The front housing half closes an air-driven vane chamber and carries the actuator on a bracket. In mm, z runs forward from the chamber's middle, x toward the stopper. The bracket meets z 13.25 with a 14 h9 pilot, 4.5 high, and six M4 screws on a 36 circle. The rear half, 42 across, brings a 29.97 spigot with a 1 mm O-ring to z 3.75; its rim stops at -0.33. On the 36 circle, M4 body screws reach z 5.75 (60, 180, 300°) and a 2.5 dowel 5.67 (150°). The chamber is 26.5 across to z 10.25, with 1.5 corners; its seals have a 0.3 ridge at 3.75. Round the 6 shaft: a rubber collar (11 to 10.2, to 10.75), a 7.5×1.5 O-ring on the shaft's 7.5 land, a 10 back-up ring and, from 13.15, a 6×10×3 bearing. Stopper pegs (Ø3.1) reach 11.8 at x 9.5, y ±3. Proof: 10.5 bar; 5,000 a year.

The bearing goes inside the pilot boss, which lets the end wall be only 3 mm thick. As a plain clamped disc it sees about 0.75 × 1.05 × (13.25 / 3)² = 15 MPa at proof pressure; the shaft hole may double that, still low for 6061-T6.

I turn the part from bar, with recess, bore, gland and seat all cut from the joint side, then drill, tap, tumble and anodise it. The bearing rests on a 1.6 mm lip.

The recess is 30 mm across and 4 deep, and leaves 1 mm to the M4 threads. Its mouth tapers 0.3 mm over 0.9 to squeeze the O-ring without cutting it.

All six threads run right through, so three serve body screws from behind and the bracket from in front. The dowel hole has 0.1 mm of play, because the spigot does the centring. Peg holes 2.2 mm deep leave 0.8 mm of wall, so I mill them with flat floors: the point of a 118° drill would run 1 mm deeper and break through.

The model, in CadQuery:

```python
"""Front body."""

import math
import cadquery as cq

BODY_D = 42
FRONT_L = 13.5
RIM_CHAMFER = 0.5
SEAM_CHAMFER = 0.2
BOSS_D = 14
BOSS_PLAY = 0.02  # pilot boss 14 h9
FRONT_BOSS_H = 4.5
BOSS_CHAMFER = 0.3
SHAFT_HOLE_D = 6.5
EDGE_BREAK, HOLE_BREAK = 0.2, 0.1
LEAD_IN = 0.3
HOLE_CIRCLE_D = 36
HOLES = 6
THREAD_D = 4
THREAD_MOUTH_D = 4.3
BORE_D = 26.5
CHAMBER_L = 20.5
CHAMBER_CORNER = 1.5
FRONT_WALL = 3
FLARE, FLARE_L = 0.3, 1.5
SPIGOT_D, SPIGOT_H = 30, 4
JOINT_LEAD_IN_L = 0.9  # 18 degrees at the recess's mouth, edges rounded by tumbling (ISO 3601-2)
DOWEL_D, DOWEL_L, DOWEL_SUNK = 2.5, 10, 4  # ISO 2338; stands out so far that no screw catches in a wrong position
DOWEL_ANGLE = 150
DOWEL_PLAY = 0.1
DOWEL_ROOM = 0.6
LEAD_IN_L = 0.5  # length of a lead-in that rubber passes
GLAND_D = 10.1  # squeezes the cord by 13 %
GLAND_L = 1.9  # from the collar to the back-up ring, 72 % full
BACKUP_T = 0.5
BEARING_D, BEARING_W = 10, 3  # MR106ZZ
SEAT_PRESS = 0.01  # seat 10 N7
RELIEF_D, RELIEF_DEPTH = 8.8, 0.2  # the seat's shoulder bears on the outer ring only
UNDERCUT_D, UNDERCUT_W = 10.4, 0.6  # takes the tool's radius out of the seat's corner, so that the ring goes home
WING_AT = 9.5  # x of the stopper's peg holes
PEG_HOLE_D, PEG_HOLE_DEPTH, PEG_SPAN = 3.3, 2.2, 6
BODY_R = BODY_D / 2
BORE_R = BORE_D / 2
HOLE_R = HOLE_CIRCLE_D / 2
WALL_Z = CHAMBER_L / 2
FRONT_Z = WALL_Z + FRONT_WALL
JOINT_Z = FRONT_Z - FRONT_L
SPLIT_Z = JOINT_Z + SPIGOT_H
COLLAR_Z = WALL_Z + LEAD_IN_L
BACKUP_Z = COLLAR_Z + GLAND_L
BEARING_Z = BACKUP_Z + BACKUP_T
SEAT_Z = BEARING_Z + BEARING_W
FRONT_END = FRONT_Z + FRONT_BOSS_H
GLAND_R = GLAND_D / 2
MOUTH_R = GLAND_R + LEAD_IN
PILOT_R = (BOSS_D - BOSS_PLAY) / 2
SEAT_R = (BEARING_D - SEAT_PRESS) / 2
PEGS = [(WING_AT, PEG_SPAN / 2), (WING_AT, -PEG_SPAN / 2)]
DOWEL_AT = (HOLE_R * math.cos(math.radians(DOWEL_ANGLE)), HOLE_R * math.sin(math.radians(DOWEL_ANGLE)))


def exit_profile(end):
    """A shaft exit from the end wall outward: mouth, gland, bearing seat, undercut, relief, shaft hole."""
    hole, undercut = SHAFT_HOLE_D / 2, UNDERCUT_D / 2
    return [(MOUTH_R, WALL_Z), (GLAND_R, COLLAR_Z), (GLAND_R, BEARING_Z), (SEAT_R, BEARING_Z + LEAD_IN),
            (SEAT_R, SEAT_Z - UNDERCUT_W), (undercut, SEAT_Z - UNDERCUT_W), (undercut, SEAT_Z),
            (RELIEF_D / 2, SEAT_Z), (RELIEF_D / 2, SEAT_Z + RELIEF_DEPTH), (hole, SEAT_Z + RELIEF_DEPTH), (hole, end - EDGE_BREAK), (hole + EDGE_BREAK, end)]


def face_profile(end, boss_h):
    """The outside of a half from its boss to its rim."""
    face = end - boss_h
    return [(PILOT_R - BOSS_CHAMFER, end), (PILOT_R, end - BOSS_CHAMFER), (PILOT_R, face), (BODY_R - RIM_CHAMFER, face), (BODY_R, face - RIM_CHAMFER)]


def rear_facing(x, y, z):
    """A workplane at a point, looking toward the rear, so that its holes go forward."""
    return cq.Workplane(cq.Plane(origin=(x, y, z), xDir=(1, 0, 0), normal=(0, 0, -1)))


recess = SPIGOT_D / 2
joint = [(BODY_R, JOINT_Z + SEAM_CHAMFER), (BODY_R - SEAM_CHAMFER, JOINT_Z), (recess + LEAD_IN, JOINT_Z), (recess, JOINT_Z + JOINT_LEAD_IN_L),
         (recess, SPLIT_Z)]
chamber = [(BORE_R + FLARE, SPLIT_Z), (BORE_R, SPLIT_Z + FLARE_L), (BORE_R, WALL_Z - CHAMBER_CORNER)]
corner_mid = CHAMBER_CORNER * (1 - math.sqrt(0.5))

body = (
    cq.Workplane("XZ")
    .polyline(exit_profile(FRONT_END) + face_profile(FRONT_END, FRONT_BOSS_H) + joint + chamber)
    .threePointArc((BORE_R - corner_mid, WALL_Z - corner_mid), (BORE_R - CHAMBER_CORNER, WALL_Z))
    .close()
    .revolve(360, (0, 0), (0, 1))
)

# Mounting threads, right through
for plane in (cq.Workplane("XY", origin=(0, 0, FRONT_Z)), rear_facing(0, 0, JOINT_Z)):
    body = (
        body.copyWorkplane(plane)
        .polarArray(HOLE_R, 0, 360, HOLES)
        .cskHole(THREAD_D, THREAD_MOUTH_D, 90)
    )

# Holes for the stopper's pegs
body = (
    body.copyWorkplane(rear_facing(0, 0, WALL_Z))
    .pushPoints(PEGS)
    .cskHole(PEG_HOLE_D, PEG_HOLE_D + 2 * HOLE_BREAK, 90, PEG_HOLE_DEPTH)
)

# Hole that slips over the dowel
dowel_hole_d = DOWEL_D + DOWEL_PLAY
body = (
    body.copyWorkplane(rear_facing(*DOWEL_AT, JOINT_Z))
    .pushPoints([(0, 0)])
    .cskHole(dowel_hole_d, dowel_hole_d + 2 * LEAD_IN, 90, DOWEL_L - DOWEL_SUNK + DOWEL_ROOM)
)

result = body
```
